- Holds a battery isolator and a charge socket in the side of a robot that drives between plants and people.
- Datum: the middle of a window in the robot's steel skin, 120 x 56 with R6 corners. z = 0 is the skin's outer face, and the skin is 1.5 thick.
- Nothing may stand out past z = 0. The skin must come off without unplugging anything here. It wraps round the robot's end and slides off along +x, so all that stays must lie behind its inner face.
- Isolator: 22 mm neck with a locating key, knob Ø36 and 20 high.
- Charge socket: M19 neck, cap Ø30 and 14.5 high.
- Support: a 31.75 square rail behind the skin, its centre 59.8 above the datum. Two M5 threads are in its inner face, at x = ±32.
- Loads: a hand turning the knob and pulling the plug.
- 50 a year.

Both fittings must sit back from the skin and hang on something other than the skin. That gives a cup with an arm behind the rail. The shape would need a costly mould, so at 50 a year I print it in PA12 powder.

The cup's floor lies 24 mm deep, so the 20 mm knob stays 4 mm inside the skin. Floor and walls are 2.5 thick. The pocket matches the window, and the rim ends 1 mm behind the sheet and the knob 2.5 mm behind it, so the skin slides off freely.

The two fittings sit 56 apart, which leaves 23 mm between knob and cap for fingers. The isolator's hole is 22.5 with a 3.4 mm notch, so turning the knob can't turn the switch. The socket's hole is 19.5.

A thick web, 84 wide, runs back from the cup's top edge to a 4 mm tab that lies flat on the rail's inner face. Two 5.8 holes there take the M5 screws from inside.

CAD program (CadQuery, mm):

```python
"""Switch panel. A cup behind the skirt's window. It hangs on the chassis rail, so the skirt comes off without it."""

import cadquery as cq

WAIST_Z = 310
SKIN = 1.52
TUBE = 31.75
FLOOR_Z, FLOOR, SHELF = 100, 6.35, 6.35
FLOOR_TOP = FLOOR_Z + FLOOR
PANEL = (120, 56)
PANEL_Z = 228
PANEL_SCREWS, PANEL_PITCH, PANEL_DEEP, PANEL_WALL = 64, 56, 24, 2.5
LATCH_HOLE = 19

RAIL_LEVELS = (FLOOR_TOP + TUBE / 2, WAIST_Z - SHELF - TUBE / 2)
ISOLATOR, CHARGER = ((side * PANEL_PITCH / 2, 0, -PANEL_DEEP) for side in (1, -1))
PANEL_FOOT = 4
PANEL_HOLES = [(side * PANEL_SCREWS / 2, RAIL_LEVELS[1] - PANEL_Z) for side in (-1, 1)]

wide, back = PANEL_SCREWS + 20, -SKIN - TUBE - PANEL_FOOT
hanger = cq.Workplane("XY", origin=(0, PANEL[1] / 2 - PANEL_WALL, back))
pocket = (
    cq.Workplane("XY", origin=(0, 0, -PANEL_DEEP))
    .box(*PANEL, PANEL_DEEP, centered=(True, True, False))
    .edges("|Z")
    .fillet(6)
)

panel = (
    cq.Workplane("XY", origin=(0, 0, -PANEL_DEEP - PANEL_WALL))
    .box(
        PANEL[0] + 2 * PANEL_WALL,
        PANEL[1] + 2 * PANEL_WALL,
        PANEL_DEEP + PANEL_WALL - SKIN - 1,
        centered=(True, True, False),
    )
    .edges("|Z")
    .fillet(6 + PANEL_WALL)
    .union(hanger.box(wide, 2 * PANEL_WALL, -back - PANEL_DEEP, centered=(True, False, False)))
    .union(
        hanger.box(
            wide,
            RAIL_LEVELS[1] - PANEL_Z - PANEL[1] / 2 + 12,
            PANEL_FOOT,
            centered=(True, False, False),
        )
    )
    .cut(pocket)
    .cut(cq.Workplane("XY", origin=(0, 0, back)).pushPoints(PANEL_HOLES).circle(5.8 / 2).extrude(PANEL_FOOT))
    .cut(cq.Workplane("XY", origin=ISOLATOR).circle(22.5 / 2).extrude(-PANEL_WALL))
    .cut(cq.Workplane("XY", origin=CHARGER).circle((LATCH_HOLE + 0.5) / 2).extrude(-PANEL_WALL))
    # key notch of IEC 60947-5-1
    .cut(cq.Workplane("XY", origin=ISOLATOR).center(0, 11).rect(3.4, 4).extrude(-PANEL_WALL))
)

result = panel
```
